Between the elbow drive and the forearm drive of a humanoid robot's left arm sits one link, which swings 125° with the elbow. Taking the elbow axis and the arm's middle plane as datum, the elbow output faces outward at 46 mm, with a 26 mm spigot and six M5 threads on a 54 mm circle; the forearm output faces up, 95 mm below and 15 mm behind the axis, with the same pattern on a 72 mm disc. The elbow's fixed barrel, 52 mm in radius, ends 44 mm out and must stay clear. The tool face is 386 mm below the axis and carries 20 kg in any direction, the elbow drive peaks at 217 N m, and a 5 mm pin on the inner side of the forearm drive's case, on an 87 mm circle, must stop the forearm just past 90° each way; 50 a year.

Two faces at right angles call for an L: a 10 mm side plate on the elbow output and an 8 mm foot on the forearm output, milled in one piece from 7075-T6 so that no joint can work loose.

The side plate is 56 mm wide. Elbow torque bends it edgewise: 217,000 / (10 x 56² / 6) = 42 MPa. The harder case for the plate is 20 kg pushing across it with the arm held out. At the edge of the elbow disc that is 196 N x 0.344 m = 67 N m, or at most 72 MPa on 10 mm.

The foot is the weaker section, 56 x 8 mm between the output disc and the fillet. The same push bends it with 196 N x 0.291 m = 57 N m, or 95 MPa. Elbow torque twists it, and that is the worst case of all: with the load at the tool, 217 x 291 / 386 = 164 N m, or 164,000 / (0.30 x 56 x 8²) = about 150 MPa in shear. In a block over 90 mm thick 7075-T6 yields at some 350 MPa, which is 200 MPa in shear, so the foot holds with about a third to spare.

Only 10 mm lie between the forearm's output disc and the side plate, and a 9 mm fillet nearly fills them, so the corner stays stiff. The plate stands 2 mm off the barrel. M5 heads on the elbow side are sunk 5 mm. Two noses on the foot's rim meet the stop pin 4° past 90°, which keeps the forearm from winding up its cables.

The part in FreeCAD (millimetres):

```python
"""Left elbow lever."""

import math

import FreeCAD as App
import Part
from FreeCAD import Vector

ELBOW_AHEAD = 15


def sin(degrees):
    return math.sin(math.radians(degrees))


def cos(degrees):
    return math.cos(math.radians(degrees))


def circle_of(d, count, first=0):
    """Points evenly spaced on a circle of diameter d."""
    return [(d / 2 * cos(first + k * 360 / count), d / 2 * sin(first + k * 360 / count)) for k in range(count)]


LEAD_IN = 0.5                   # chamfer on pilots, seats and shaft ends
CLEAR = 5.5
SINK = 9.2                      # counterbores
SHOULDER = 40                   # the face by which it is mounted
BOLTS = 6                       # through the case, and as many on the output
CASE_CIRCLE = 87
CASE_SCREW = 4
OUT_D = 72
OUT_CIRCLE = 54
OUT_SCREW = 5
SPIGOT = 26
STOP_PIN = CASE_SCREW + 1
PLATE = 12
THIN_PLATE = 10
SIDE_PLATE = 8
ROOT, SMALL_ROOT = 9, 6         # radii where two plates of a bracket meet
FOREARM_RANGE = 90
STOP_PAST, STOP_NOSE = 4, 3.5
ELBOW_FACE = PLATE / 2 + SHOULDER
FOREARM_DROP = 95


def outline_of(*discs):
    """The taut outline round (x, y, radius) discs that are listed anticlockwise; a negative radius makes a hollow."""
    following = discs[1:] + discs[:1]
    angles = []
    for (x0, y0, r0), (x1, y1, r1) in zip(discs, following):
        angles.append(math.degrees(math.atan2(y1 - y0, x1 - x0) - math.acos((r0 - r1) / math.hypot(x1 - x0, y1 - y0))))

    def touch(disc, angle):
        x, y, r = disc
        return Vector(x + r * cos(angle), y + r * sin(angle), 0)

    edges = []
    for before, disc, start, end in zip(discs, following, angles, angles[1:] + angles[:1]):
        edges.append(Part.LineSegment(touch(before, start), touch(disc, start)).toShape())
        if disc[2]:
            sweep = (end - start) % 360 if disc[2] > 0 else -((start - end) % 360)
            edges.append(Part.Arc(touch(disc, start), touch(disc, start + sweep / 2), touch(disc, end)).toShape())
    return Part.Face(Part.Wire(edges))


def slab(face, plane, thick):
    """The outline extruded from a plane."""
    return face.extrude(Vector(0, 0, thick)).transformed(plane.toMatrix())


def spun(corners):
    """A round piece from the (diameter, z) corners of its half section."""
    points = [Vector(d / 2, 0, z) for d, z in corners]
    return Part.Face(Part.makePolygon(points + points[:1])).revolve(Vector(0, 0, 0), Vector(0, 0, 1), 360)


def at_points(plane, points, tool):
    return [tool.transformed((plane * App.Placement(Vector(x, y, 0), App.Rotation())).toMatrix()) for x, y in points]


def clearances(plane, points, depth, sunk=0):
    """Clearance holes, counterbored so deep."""
    mouth = [(SINK, 0), (SINK, -sunk), (CLEAR, -sunk)] if sunk else [(CLEAR, 0)]
    return at_points(plane, points, spun([(0, 0), *mouth, (CLEAR, -depth), (0, -depth)]))


def whole(half):
    """A symmetric outline from its right half, which is listed upward."""
    return half + [(-p[0], *p[1:]) for p in reversed(half)]


def neck_of(half, start, end):
    """For outline_of: a parallel neck that runs down from -start to -end."""
    return [(-half - ROOT, -start, -ROOT), (-half, -end, 0), (half, -end, 0), (half + ROOT, -start, -ROOT)]


def seat(plane, point, d, thick):
    """A through bore for a pilot or a bush, with a lead-in at both ends."""
    return at_points(plane, [point], spun([(0, 0), (d + 2 * LEAD_IN, 0), (d, -LEAD_IN), (d, LEAD_IN - thick), (d + 2 * LEAD_IN, -thick), (0, -thick)]))


def horn_holes(plane, thick, sunk=0):
    """Pilot bore and screw holes of a plate that lies on a module's output; the plane is that output face."""
    top = plane * App.Placement(Vector(0, 0, thick), App.Rotation())
    return seat(top, (0, 0), SPIGOT, thick) + clearances(top, circle_of(OUT_CIRCLE, BOLTS), thick, sunk)


def stop_rim(reach):
    """For outline_of: a horn's rim from nose to nose. The stop pin stands toward +y, and meets a nose a little past the reach."""
    way, rim = CASE_CIRCLE / 2, OUT_D / 2
    nose = reach + STOP_PAST + 2 * math.degrees(math.asin((STOP_NOSE + STOP_PIN / 2) / CASE_CIRCLE))
    out, apart = rim + SMALL_ROOT + 0.02, STOP_NOSE + SMALL_ROOT + 0.02
    hollow = nose - math.degrees(math.acos((way ** 2 + out ** 2 - apart ** 2) / (2 * way * out)))
    half = [(way * sin(nose), way * cos(nose), STOP_NOSE), (out * sin(hollow), out * cos(hollow), -SMALL_ROOT)]
    return [*half, (0, 0, rim), *whole(half)[2:]]


def make_left_elbow_lever():
    """Origin: the middle of the elbow axis (x)."""
    outer, top, half = ELBOW_FACE + THIN_PLATE, SIDE_PLATE - FOREARM_DROP, 28
    near, far = ELBOW_AHEAD - half, ELBOW_AHEAD + half
    side = App.Placement(Vector(ELBOW_FACE, 0, 0), App.Rotation(Vector(0, 1, 0), Vector(0, 0, 1), Vector(1, 0, 0)))
    foot = App.Placement(Vector(0, ELBOW_AHEAD, -FOREARM_DROP), App.Rotation(Vector(0, 0, 1), 90))

    lever = slab(outline_of((far, -FOREARM_DROP, 0), (far, top + 14, 0), (0, 0, 42), (near - 20, top + 14, -20), (near, -FOREARM_DROP, 0)), side, THIN_PLATE)
    lever = lever.fuse(slab(outline_of(*stop_rim(FOREARM_RANGE), *neck_of(half, OUT_D / 2 - 3, outer)), foot, SIDE_PLATE)).removeSplitter()

    # the inside corner between the two plates
    corner = Vector(ELBOW_FACE, ELBOW_AHEAD, top)
    lever = lever.makeFillet(ROOT, [e for e in lever.Edges if e.CenterOfMass.distanceToPoint(corner) < 0.01])

    lever = lever.cut(horn_holes(side, THIN_PLATE, OUT_SCREW))
    lever = lever.cut(horn_holes(foot, SIDE_PLATE))
    return lever.removeSplitter()


result = make_left_elbow_lever()
Part.show(result)
```
